This is the forearm of a ceiling-hung patient robot. Origin on the elbow axis z; x runs to the wrist, y up.

- Elbow reducer: face z = −100, ten M16 on a 214 mm circle, 30° apart, none at 180° and 210°; two 10 mm dowels on the same circle at 105° and 285°. It has a 64 mm bore on the elbow axis for cables. Its 48 mm pinion shaft crosses to the motor.
- Elbow motor: face z = 100, centre (−84, −30), 180 mm spigot, four M12 on 215.
- Wrist reducer: face x = 615, axis y = 20, 200 mm body entering 35 mm, twelve M10 on 222.
- Belt case: face x = −240, eight M8 at ±35 and ±105 mm from y = 20, z = ±68. A 45 mm shaft runs from it to the wrist, and round the shaft a 104 mm brake enters the forearm by 20 mm.
- Stop block: foot 130 × 25 mm, two M16 98 mm apart, radius 195 at −17.5°, thrust 77 kN.
- Terminal box: face z = 10, two M6 176 mm apart in x, centred on (230, −165).
- Covers: M6 at (−224, 80) in both sides, z = ±80, and at (250, −100) from z = −10; a 6.6 mm hole at (290, −100).

Cables come in through the elbow reducer's bore and leave below, to the terminal box. The load is 300 kg, 1.49 m from the elbow; the drive peaks at 15 kN m. Keep it light. Ten a year.

The shaft has to run through the middle, so the forearm is a hollow tube with pads. At ten a year that is a sand casting round one core. A356 keeps the mass off the elbow.

The body is 855 mm long: 390 mm tall at the belt case, about 170 mm round in front, then 250 mm round at the wrist reducer. The slim part has 13 mm walls. At x = 460 the payload bends it with 300 × 9.81 × 1.03 = 3.0 kN m, only about 13 MPa, so stiffness and sound casting set the wall. The ends thicken to 24 and 29 mm to hold threads; boring for the wrist reducer leaves 24 of the 29.

The stop block's foot sits in a slot 22 mm deep, whose ends take its thrust: 77 kN on 25 × 22 mm is about 140 MPa, where A356 aged to T6 yields near 165. For that depth the pad stands 12 mm proud of the elbow reducer's face, at z = −112; level with the face, the slot would be 10 mm deep and the pressure 308 MPa. The pad is 210 mm long, which puts 37 mm behind each end; a length of 166 mm would leave only 15. One of its screws enters thin wall, so a 40 mm boss inside backs the thread. A 52 mm way clears the pinion shaft, and a 64 mm port in the belly lets the cables out to their box. Both elbow pads and both ends are machined.

CAD program (CadQuery, mm):

```python
"""Forearm."""

import math
import cadquery as cq

A3_RANGE = (-120, 155)
ROOM_PAST = 12  # how far the room in a shell runs past its rim
FORE_OFFSET = 20
ELBOW_MOTOR_AT = (-84, -30)
FORE_CUPS = [(-224, 80), (250, -100)]
FORE_POST = (290, -100)
DRAFT, LEAD_IN = 1.5, 0.8
PINION_WAY = 52
NOSE_BORE = 40
FORE_SECTIONS = [(-240, 390, 160, 20), (-205, 390, 160, 20), (-120, 300, 164, 0), (50, 284, 170, 0), (200, 194, 170, 16), (460, 172, 170, 20), (555, 250, 248, 20), (615, 250, 248, 20)]  # x, height, width, middle
FORE_WALLS = (24, 24, 16, 18, 13, 13, 26, 29)
FORE_PAD_Z, FORE_PADS, FORE_RIB, FORE_PORT = 100, (126, 132), (125, 335, -205, 10), (70, 64)
DOG_RADIUS = 195
DOG_SEAT_Z = -90
DOG_FOOT = (130, 24)
DOG_PAD = (42, 210, -112)  # width, length and top: it stands proud of the elbow's face, so that the dog's slot is 22 deep
DOG_BOSS = (20, -64)  # radius and top: it backs the dog's screw that enters the forearm's thin wall
DOG_ANGLE = -sum(A3_RANGE) / 2
DOG_SCREWS = DOG_FOOT[0] - 32
SPIGOT_PLAY = 0.12
FOREARM_BOX = (160, 100, 80)
FORE_BOX_AT = (230, -165)
FORE_REAR, FORE_NOSE = FORE_SECTIONS[0][0], FORE_SECTIONS[-1][0]
FORE_FIXTURE, FORE_FOOT = [(-220, -60), (-220, 0), (430, FORE_OFFSET)], (12, FORE_SECTIONS[-1][2] / 2)  # holes and feet for machining

A3_BORE, A3_BOLT_CIRCLE = 64, 214
A4_BODY, A4_BOLT_CIRCLE = 200, 222
MOTOR_SPIGOT, MOTOR_BOLT_CIRCLE = 180, 215
DOWEL = (10, 24)
PITCH = {6: 1, 8: 1.25, 10: 1.5, 12: 1.75, 16: 2}
CLEAR = {6: 6.6, 8: 9}


def at_dog(body):
    """Turn a body about the elbow's axis to where the dog sits."""
    return body.rotate((0, 0, 0), (0, 0, 1), DOG_ANGLE)


def drafted(width, length, r, height, blend=3):
    """A cast pad with round corners, drafted upward from the parting, and a round edge at its top."""
    profile = cq.Sketch().rect(width, length).vertices().fillet(r)
    radius = blend / math.tan(math.radians((90 - DRAFT) / 2))
    return cq.Workplane("XY").placeSketch(profile).extrude(height, taper=DRAFT).faces(">Z").edges().fillet(radius)


def boss(at, radius, z_from, z_to):
    """A drafted round boss."""
    height = abs(z_to - z_from)
    tip = radius - height * math.tan(math.radians(DRAFT))
    return cq.Workplane(obj=cq.Solid.makeCone(radius, tip, height, cq.Vector(*at, z_from), cq.Vector(0, 0, z_to - z_from)))


def oval_loft(sections):
    """A body along X through ovals (x, height, width, middle)."""
    ovals = [cq.Workplane("YZ", origin=(x, middle, 0)).slot2D(height, width).val() for x, height, width, middle in sections]
    return cq.Workplane(obj=cq.Solid.makeLoft(ovals, True))


def turned(spots, profile):
    """Round cutters that enter the workplane at its spots; profile: (radius, height) from axis to axis."""
    cutter = cq.Workplane("XZ").polyline(profile).close().revolve(360, (0, 0), (0, 1)).val()
    return spots.eachpoint(lambda spot: cutter.moved(spot), True)


def blind(spots, d, depth, core, drill_depth):
    """Holes of diameter d over a deeper core drill with a pointed end."""
    tip = drill_depth + core / 2 / math.tan(math.radians(59))
    return turned(spots, [(0, 0), (d / 2, 0), (d / 2, -depth), (core / 2, -depth), (core / 2, -drill_depth), (0, -tip)])


def tapped(spots, thread, depth):
    pitch = PITCH[thread]
    return blind(spots, thread, depth, round(thread - pitch + 0.01, 1), depth + 3 * pitch)


def dowelled(spots):
    depth = DOWEL[1] / 2 + 1
    return blind(spots, DOWEL[0], depth, DOWEL[0] - 0.2, depth + 0.6)


def seat(spots, d, depth):
    """A bore with a lead-in at its mouth."""
    return turned(spots, [(0, 0), (d / 2 + LEAD_IN, 0), (d / 2, -LEAD_IN), (d / 2, -depth), (0, -depth)])


def facing_down(z):
    return cq.Workplane(cq.Plane(origin=(0, 0, z), xDir=(1, 0, 0), normal=(0, 0, -1)))


def forearm_outside():
    x0, x1, y0, thickness = FORE_RIB
    rib = drafted(x1 - x0, -y0, 25, thickness).translate(((x0 + x1) / 2, y0 / 2, 0))
    dog_pad = drafted(DOG_PAD[0], DOG_PAD[1], 12, -DOG_PAD[2]).mirror("XY").translate((DOG_RADIUS, 0, 0))
    casting = (
        oval_loft(FORE_SECTIONS)
        .union(boss(ELBOW_MOTOR_AT, FORE_PADS[0], 0, FORE_PAD_Z))
        .union(boss((0, 0), FORE_PADS[1], 0, -FORE_PAD_Z))
        .union(rib)
        .union(rib.mirror("XY"))
    )
    for spot in FORE_FIXTURE[:2]:
        for way in (1, -1):
            casting = casting.union(boss(spot, FORE_FOOT[0], way * 70, way * FORE_FOOT[1]))
    return casting.union(at_dog(dog_pad))


def forearm_room():
    (x0, *rear), *rows, (x1, *front) = [(x, height - 2 * wall, width - 2 * wall, middle) for (x, height, width, middle), wall in zip(FORE_SECTIONS, FORE_WALLS)]
    port = cq.Workplane("XZ", origin=(FORE_PORT[0], -80, 0)).circle(FORE_PORT[1] / 2).extrude(145 + ROOM_PAST - 80)
    return (
        oval_loft([(x0 - ROOM_PAST, *rear), *rows, (x1, *front), (x1 + ROOM_PAST, *front)])
        .union(port)
        .cut(at_dog(boss((DOG_RADIUS, DOG_SCREWS / 2), DOG_BOSS[0], DOG_SEAT_Z, DOG_BOSS[1])))
    )


arm = forearm_outside().cut(forearm_room())

# the motor's and the reducers' seats
motor_face = cq.Workplane("XY", origin=(*ELBOW_MOTOR_AT, FORE_PAD_Z))
nose_face = cq.Workplane("YZ", origin=(FORE_NOSE, FORE_OFFSET, 0))
rear_face = cq.Workplane(cq.Plane(origin=(FORE_REAR, FORE_OFFSET, 0), xDir=(0, 1, 0), normal=(-1, 0, 0)))
arm = (
    arm.cut(seat(motor_face, MOTOR_SPIGOT + SPIGOT_PLAY, 5))
    .cut(cq.Workplane("XY").center(*ELBOW_MOTOR_AT).circle(PINION_WAY / 2).extrude(FORE_PAD_Z, both=True))
    .cut(seat(facing_down(-FORE_PAD_Z), A3_BORE, FORE_PAD_Z - 50))
    .cut(seat(nose_face, A4_BODY, NOSE_BORE))
)

# a slot across the pad, whose sides take the dog's thrust
dog_slot = cq.Workplane("XY", origin=(DOG_RADIUS, 0, DOG_SEAT_Z)).rect(70, DOG_FOOT[0] + 0.4).extrude(-40)
arm = arm.cut(at_dog(dog_slot))
arm = arm.cut(at_dog(tapped(facing_down(DOG_SEAT_Z).pushPoints([(DOG_RADIUS, -DOG_SCREWS / 2), (DOG_RADIUS, DOG_SCREWS / 2)]), 16, 31)))

# bolts and dowels of the reducers, the motor and the belt's case
arm = (
    arm.cut(tapped(facing_down(-FORE_PAD_Z).polarArray(A3_BOLT_CIRCLE / 2, -150, 270, 10), 16, 38))
    .cut(dowelled(facing_down(-FORE_PAD_Z).polarArray(A3_BOLT_CIRCLE / 2, -105, 360, 2)))
    .cut(tapped(nose_face.polarArray(A4_BOLT_CIRCLE / 2, 15, 360, 12), 10, 23))
    .cut(tapped(motor_face.polarArray(MOTOR_BOLT_CIRCLE / 2, 45, 360, 4), 12, 25))
    .cut(tapped(rear_face.rarray(70, 136, 4, 2), 8, 21))
)

# cable cups, the box and the post on the rib
cup = tapped(cq.Workplane("XY", origin=(0, 0, FORE_SECTIONS[0][2] / 2)).pushPoints(FORE_CUPS[:1]), 6, 14)
ear = (FOREARM_BOX[0] + 16) / 2
rib_threads = [(FORE_BOX_AT[0] - ear, FORE_BOX_AT[1]), (FORE_BOX_AT[0] + ear, FORE_BOX_AT[1]), FORE_CUPS[1]]
arm = (
    arm.cut(cup)
    .cut(cup.mirror("XY"))
    .cut(cq.Workplane("XY").pushPoints(rib_threads).circle(6 / 2).extrude(FORE_RIB[3], both=True))
    .cut(cq.Workplane("XY").pushPoints([FORE_POST]).circle(CLEAR[6] / 2).extrude(FORE_RIB[3], both=True))
    .cut(cq.Workplane("XY").pushPoints(FORE_FIXTURE).circle(CLEAR[8] / 2).extrude(FORE_FOOT[1], both=True))
)

result = arm
```
